Twelve magnets turn round the stator of a miniature motor, and this ring holds them and closes their magnetic circuit. Take the ring's top face as the datum and measure downward.

An aluminium cap sits on that face with a 13 mm rim, and its 12.24 mm spigot presses into the ring. The magnets, 2.4 mm wide with an outer radius of 6.08 mm, are glued inside from 1.05 to 4.55 mm. The motor's fixed flange lies 5.1 mm down and must not be touched; the rotor has 0.1 mm of end play. Nothing but the press fit joins cap and ring.

Speed is up to 16,000 rpm, in damp air, and the outside is in view. Quantity: 8,000 a year.

The ring has to be magnetic, so it is steel. I turn it from tube in free-cutting 11SMnPb30 and plate it with nickel against rust.

The bore is 12.2 mm. The cap's spigot is then 0.04 mm tight, and the magnets keep a 0.02 mm glue line. As that fit alone holds the ring, I turn the bore to JS7, ±0.009 mm, and gauge it before plating. With the spigot to js7 it is 0.022 to 0.058 mm tight, and the nickel only adds to that. Outside it is 13 mm, flush with the cap's rim, so the wall is 0.4 mm.

That wall is too thin for all of the flux. Half of each magnet's 2.4 mm width sends its flux each way, so the steel carries 1.2 / 0.4 = three times the density in the gap. N52 magnets 0.68 mm thick give some 1.1 T across the 0.2 mm gap to the stator, and that asks 3.3 T of the steel, or 2.5 T if it spreads over the ring's whole height. The steel saturates near 2 T, so part of the flux leaks outside and the motor loses torque. Measure the first motors before the batch is made: if they fall short of the 1.48 mN m an ampere that they are reckoned to give, the wall must grow to 0.7 mm, 13.6 mm outside, and the cap's rim with it to stay flush. The steel then carries 1.1 x 1.2 / 0.7 = 1.9 T.

A height of 4.7 mm covers the magnets with 0.15 mm to spare and stays 0.4 mm off the flange. At speed the magnets press outward on the ring, which relieves the glue. A 0.1 mm chamfer at the top of the bore starts the spigot.

CAD program (CadQuery, mm):

```python
"""Flux ring. It stands on z = 0; the top face, from which the brief measures downward, is at z = 4.7."""

import cadquery as cq

MOTOR_D = 13
RING_HEIGHT = 4.7
RING_BORE = 12.2
LEAD_IN = 0.1


def make_ring(outside, bore, height):
    """A plain sleeve."""
    return cq.Workplane("XY").circle(outside / 2).circle(bore / 2).extrude(height)


ring = (
    make_ring(MOTOR_D, RING_BORE, RING_HEIGHT)
    .faces(">Z")
    .edges(cq.selectors.RadiusNthSelector(0))
    .chamfer(LEAD_IN)
)

result = ring
```
